Background: a small brushed motor drives each pad of a window robot through two gear stages. This is the first gear, on the motor's shaft. Distances are from the motor's front face.

- Shaft: 3.175 mm with a flat 1.2 mm from its axis, starting at 3.9 mm; a groove for a 2.3 mm retaining clip starts at 9.7 mm.
- Screw heads on the motor's face reach 3.3 mm.
- Mating gear: nylon, 50 teeth, module 0.6, 20° pressure angle, from 4.7 to 9.7 mm; axes 20.1 mm apart.
- Housing: 8 mm radius round the shaft.
- 18 mN m at 8,200 rpm, 30 mN m at peak, reversing often.
- Greased for life, and quiet enough for a living room.

The axes settle the tooth count: 20.1 mm at module 0.6 means 67 teeth in all, so 17 are left for this gear. That is also about the fewest that a 20° tooth can have before its root is undercut.

The load is light, 18/5.1 = 3.5 N at the pitch circle and under 6 N at the peak, so plastic will do and is quieter than brass. I mould it in acetal, which runs well against the nylon gear. Teeth thinned by 0.1 mm leave room for swelling and heat.

It fills the shaft from 3.9 to 9.5 mm, clear of the screw heads, and covers 4.8 mm of the mating gear's width. The bore has the shaft's flat, so torque does not rest on friction. It is 0.05 mm undersize for a light press, with a cone at the motor's end to start it. A clip in the groove stops it should the press relax. About 2.8 mm of material is left between bore and tooth root.

The part in FreeCAD (millimetres):

```python
"""Pinion, along Z: z = 0 is its end toward the motor, 3.9 mm from the motor's front face, and Z points away from the motor."""

import math
import FreeCAD as App
import Part
from FreeCAD import Vector

SPUR_MODULE = 0.6
PINION_TEETH = 17
SPUR_BACKLASH = 0.1
PINION_W = 5.6
SHAFT_D = 3.175
SHAFT_FLAT = 1.2
PRESS = 0.05


def polar(r, degrees):
    return Vector(r * math.cos(math.radians(degrees)), r * math.sin(math.radians(degrees)), 0)


def lead_in(d, z, way=1, size=0.4):
    """A cone that breaks the mouth of a bore."""
    return Part.makeCone(d / 2 + size, d / 2 - size, 2 * size, Vector(0, 0, z), Vector(0, 0, way))


def gear_outline(module, teeth, backlash, turn=0.0):
    """Involute teeth of 20 degrees; with no turn a tooth points along X."""
    pitch = module * teeth / 2
    base, tip, root = pitch * math.cos(math.radians(20)), pitch + module, pitch - 1.25 * module
    involute = lambda r: math.degrees(math.tan(a := math.acos(min(base / r, 1))) - a)
    half = lambda r: 90 / teeth - math.degrees(backlash / 2 / pitch) + involute(pitch) - involute(r)
    start = max(root, base)
    edges = []
    for k in range(teeth):
        middle = turn + 360 * k / teeth
        low = [polar(r, middle - half(r)) for r in (root, start, pitch, tip)]
        high = [polar(r, middle + half(r)) for r in (root, start, pitch, tip)]
        if start > root:
            edges.append(Part.LineSegment(low[0], low[1]).toShape())
        edges.append(Part.Arc(low[1], low[2], low[3]).toShape())
        edges.append(Part.LineSegment(low[3], high[3]).toShape())
        edges.append(Part.Arc(high[3], high[2], high[1]).toShape())
        if start > root:
            edges.append(Part.LineSegment(high[1], high[0]).toShape())
        edges.append(Part.LineSegment(high[0], polar(root, middle + 360 / teeth - half(root))).toShape())
    return Part.Face(Part.Wire(edges))


def flatted(d, flat, z0, z1):
    """A shaft with one flat, which lies flat from its axis toward X."""
    shaft = Part.makeCylinder(d / 2, z1 - z0, Vector(0, 0, z0))
    return shaft.cut(Part.makeBox(d, d, z1 - z0, Vector(flat, -d / 2, z0)))


part = gear_outline(SPUR_MODULE, PINION_TEETH, SPUR_BACKLASH, 180 / PINION_TEETH).extrude(Vector(0, 0, PINION_W))
part = part.cut(flatted(SHAFT_D - PRESS, SHAFT_FLAT, 0, PINION_W)).cut(lead_in(SHAFT_D, 0))

result = part
Part.show(result)
```
